Two green lamps on the front of a transfer switch show that the mains source and the load are live, each on a few milliamperes from a control board that lies square to the front panel. A lamp looks out through a 5.3 mm panel hole whose axis is 3 mm above the board's face, and is soldered in two 0.9 mm holes through the 1.6 mm board, both under that axis and 2.5 mm apart; the front one lies 9.9 mm behind the panel's outer face at the source lamp and 11.2 mm at the load lamp. The same lamp has to fit both places and be seen from the side as well as from the front, in indoor boxes up to 40 °C, at 200,000 a year.

A standard 5 mm epoxy LED of a low-current type does this, bought with its legs already bent, so there is no light guide or holder to make.

The lens is 5 mm in diameter, which passes the 5.3 mm hole with 0.15 mm all round. The 5.8 mm flange clears the board by 0.1 mm when the axis is 3 mm above it.

The legs leave the back one above the other. The lower one bends down 3 mm behind the flange's back face and the upper one at 5.5 mm, so the upper leg passes behind the lower without touching it. Both go through the board and stand out 0.8 mm for solder.

From that back face to the tip of the dome is 8.6 mm, so the tip is 11.6 mm in front of the first hole. It stands 1.7 mm proud of the panel at the source lamp and 0.4 mm at the load lamp, so one bend serves both places and the light shows from the side.

The model, in build123d:

```python
"""Green LED. A 5 mm LED that points along x, with its legs bent down to the board.

The origin is on the lens's axis at the flange's back face, and z points up from the board. LAMP_X and BOARD_X are the levels
of that axis and of the board's underside in the switch; only their difference counts here."""

from build123d import *

DRAFT = 0.5
LAMP_X = 16.7
BOARD_X = 12.1
LAMP_LEGS = [(-3, -1.27), (-5.5, 1.27)]  # cathode, anode: where each is bent, and its level


def box(u0, u1, v0, v1, mode=Mode.ADD):
    """Sketches a rectangle by its edges."""
    with Locations(((u0 + u1) / 2, (v0 + v1) / 2)):
        Rectangle(abs(u1 - u0), abs(v1 - v0), mode=mode)


def discs(points, d, mode=Mode.ADD):
    """Sketches a circle at each point."""
    with Locations(*points):
        Circle(d / 2, mode=mode)


def rounded(corners):
    """Sketches a polygon whose corners are (x, y) or (x, y, radius), anticlockwise."""
    with BuildSketch() as shape:
        Polygon(*[c[:2] for c in corners], align=None)
        for x, y, radius in [c for c in corners if len(c) == 3]:
            fillet(shape.vertices().sort_by_distance((x, y, 0))[0], radius)
    add(shape.sketch)


def drafted(sketch, start, end, mode=Mode.ADD, draft=DRAFT):
    """Extrudes a sketch from one level to another, narrowing by the draft on the way."""
    root = Plane((0, 0, start), z_dir=(0, 0, end - start))
    prisms = [Solid.extrude(Pos(Z=start) * face, (0, 0, end - start)) for face in sketch.faces()]
    add([p.draft(p.faces().filter_by(lambda f: f.bounding_box().size.Z > 0.01), root, draft) if draft else p for p in prisms], mode=mode)


def posts(points, d, start, end, mode=Mode.ADD, draft=DRAFT, bore=0):
    """Round posts, rings or holes between two levels."""
    with BuildSketch() as section:
        discs(points, d)
        if bore:
            discs(points, bore, Mode.SUBTRACT)
    drafted(section.sketch, start, end, mode, draft)


def pad(u0, u1, v0, v1, start, end, mode=Mode.ADD, draft=DRAFT):
    """A rectangular rib or slot between two levels."""
    with BuildSketch() as section:
        box(u0, u1, v0, v1)
    drafted(section.sketch, start, end, mode, draft)


with BuildPart() as lamp:
    with BuildSketch():
        rounded([(0, 0), (8.6, 0), (8.6, 2.5, 2.4), (1, 2.5), (1, 2.9), (0, 2.9)])
    revolve(axis=Axis.X)
    for u, level in LAMP_LEGS:
        pad(u, 0, -0.25, 0.25, level - 0.25, level + 0.25, draft=0)
        posts([(u, 0)], 0.8, level + 0.25, BOARD_X - LAMP_X - 0.8, draft=0)

result = lamp.part
```
